The rear end of a sweeper's removable side cover needs a fixed point to be clamped against. Measured from the outer face of the chassis's 8 mm steel side plate, the inside of the 2 mm cover lies 123 mm out. The cover is held by a hand knob with an M8 stud 16 mm long. Someone leaning on the cover's edge may load this point sideways with 200 N. It sits behind the rear wheel, in spray and grit, and each machine has one on either side: 300 a year.

The job is to bridge 123 mm and offer an M8 thread at the end. A round bar welded upright on the side plate does this with one saw cut and one tapped hole. A folded bracket would need more cutting and bending for the same point.

I take 20 mm S235 bar. With 200 N at its end, the root sees 200 × 123 / 785 = 31 MPa, so the weld has plenty in hand. The end face also gives the cover a seat around the knob's stud.

The stud reaches 14 mm past the cover, so the thread is 18 mm deep and the knob clamps before it bottoms. The tapping drill goes 2.5 mm further. The thread is masked when the frame is powder-coated.

The part in CadQuery (millimetres):

```python
"""Cover stay."""

import cadquery as cq

DECK_X = 470
BAND_OUT = 14
BAND_X = DECK_X + BAND_OUT
WALL_X = 353
WALL_T = 8
WALL_OUT = WALL_X + WALL_T
POST_THREAD = 18

d = 20
long = BAND_X - WALL_OUT
thread = POST_THREAD

post = (
    cq.Workplane("XY")
    .circle(d / 2)
    .extrude(long)
    .faces(">Z")
    .workplane()
    .hole(8, thread)
    .faces(">Z")
    .workplane()
    .hole(6.8, thread + 2.5)
)

result = post
```
